A gas strut must extend slowly and go in easily, and its piston does the valving in a 16 mm tube. The piston is 6 mm long on a 4.9 mm spigot, clamped between a 14 mm plain washer at its inner face (the datum) and, at 6 mm, a 15.4 mm washer with four notches cut in to a radius of 5.5 mm. A rubber ring, 2 mm thick, 12.8 mm inside with lugs reaching in to 11.6 mm, rubs the tube and must float 0.8 mm along the piston next to the notched washer: pushed toward the datum it shuts the main way, leaving only about 0.4 mm² for gas, and moved off it opens at least 4 mm². The stop load is 700 N, and 200,000 are needed a year.

The ring needs a seat and a track, so the piston has two steps. The small one, 11.5 mm across and 2.8 mm long, carries the 2 mm ring with its 0.8 mm of float. The shoulder of the large one is the valve seat.

The large step is 15.8 mm across, with four flats 14.8 mm apart. Gas passes the flats, about 10 mm² in all, while the four lands between them run in the tube. The ring overlaps the shoulder by 1 mm even at the flats, so it still shuts.

The slow way is a groove in each end face, 1 mm wide and 0.4 mm deep, joined by a slot 0.8 mm deep along the 5 mm bore. The washers roof the grooves. Drilling so fine a hole in every piston would cost an operation. Pressed and sintered steel gets grooves, slot, steps and flats in one stroke, since all of them lie along the pressing direction. The grooves' sides have 10 degrees of draft to free the punches.

The part in OpenSCAD (millimetres):

```openscad
// Piston. The washers roof a groove in each face; with the slot in the bore these meter the gas as the rod comes out.

$fn = 96;

TUBE_D = 18;
WALL = 1;
BORE = TUBE_D - 2 * WALL;
STACK_HOLE = 5;
PISTON_D = BORE - 0.2;
PISTON_L = 6;
STEP_D = 11.5;
STEP_L = 2.8;
PISTON_FLATS = 14.8;  // across the flats by which gas and oil pass its rim
// a groove in each face, for about 0.25 m/s
METER_W = 1;
METER_DEPTH = 0.4;
METER_DRAFT = 10;
// slot in the bore between the grooves
PASSAGE_W = 1.5;
PASSAGE_DEPTH = 0.8;

eps = 0.01;

// Four lands run in the tube, with the bypass between them.
module piston_rim() {
    linear_extrude(PISTON_L - STEP_L)
        intersection() {
            circle(d = PISTON_D);
            square(PISTON_FLATS, center = true);
        }
}

module piston_bore() {
    slot_l = STACK_HOLE / 2 + PASSAGE_DEPTH;
    translate([0, 0, -eps])
        linear_extrude(PISTON_L + 2 * eps) {
            circle(d = STACK_HOLE);
            hull()
                for (x = [PASSAGE_W / 2, slot_l - PASSAGE_W / 2])
                    translate([x, 0]) circle(d = PASSAGE_W);
        }
}

// Runs out along +x, with its floor at z = 0 and its mouth upwards.
module groove() {
    height = METER_DEPTH + eps;
    floor_y = METER_W / 2;
    mouth_y = floor_y + height * tan(METER_DRAFT);
    rotate([90, 0, 90])
        linear_extrude(PISTON_D)
            polygon([[-floor_y, 0], [floor_y, 0], [mouth_y, height], [-mouth_y, height]]);
}

difference() {
    union() {
        piston_rim();
        cylinder(d = STEP_D, h = PISTON_L);
    }
    translate([0, 0, METER_DEPTH]) mirror([0, 0, 1]) groove();
    translate([0, 0, PISTON_L - METER_DEPTH]) groove();
    piston_bore();
}
```
